Power enters one row of electrode plates here. The part is clamped between two plate ears, 24.5 mm apart, each 40 mm long and 32 mm high. Measure from the ears' long edge beside the rods and from their outer end. Two 8 mm rods pass at 9 mm from that edge, 10 and 30 mm in from the end, and clamp with 375 N.

The furnace's electrode arrives lengthwise from the outer end, 21 mm from the same edge and midway between the ears. It has a 90° cone, 16 mm across, with a pilot 5 mm in diameter and 12 mm long ahead of it. It floats 2 mm and must find its seat unaided, then pass 33 A. Everything sees 480 °C, process gas and hydrofluoric acid, without metal. Make 600 a year.

The seat should centre a floating electrode, so I give it a 90° cone to match, opened to 19 mm at the face. The 5 mm pilot enters that mouth easily even when 2 mm off. Behind the cone a 6 mm bore reaches 20 mm from the face. The seated tip ends 19 mm in, so the cone takes the contact and not the tip.

The body is a graphite block filling the ears, 40 × 32 × 24.5 mm, with 8.4 mm rod holes. The mouth leaves 2.75 mm of wall towards each ear and 1.5 mm at the edge away from the rods. Between the cone and the outer rod hole 4.6 mm remains.

I mill and drill the block, bore the seat from the end and grind the two contact faces. A 90° cone suits a stock countersink.

The model, in build123d:

```python
"""Upper socket block."""

from build123d import *

PLATE_T = 2.5
GAP = 11
BLOCK_L, BLOCK_H, BLOCK_W = 40, 32, 2 * GAP + PLATE_T
ROD_EDGE, END_ROD_PITCH = 9, 20
SOCKET_D = 19
SOCKET_Y = 21
PILOT_D, PILOT_DEPTH = 6, 20  # bore for the electrode's tip
END_HOLE = 8.4
BLOCK_HOLES = [(side * END_ROD_PITCH / 2, ROD_EDGE) for side in (-1, 1)]


def block():
    """x from mid-length towards the outer end (at +20), y from the edge next to the rods,
    z along the rods from midway between the ears."""
    with BuildPart() as part:
        Box(BLOCK_L, BLOCK_H, BLOCK_W, align=(Align.CENTER, Align.MIN, Align.CENTER))
        with Locations(BLOCK_HOLES):
            Hole(END_HOLE / 2)
    return part.part


blank = block()
z = 0

with BuildPart() as part:
    add(blank)
    with Locations(Plane.YZ.offset(BLOCK_L / 2)), Locations((SOCKET_Y, z)):
        CounterSinkHole(PILOT_D / 2, SOCKET_D / 2, PILOT_DEPTH, 90)

result = part.part
```
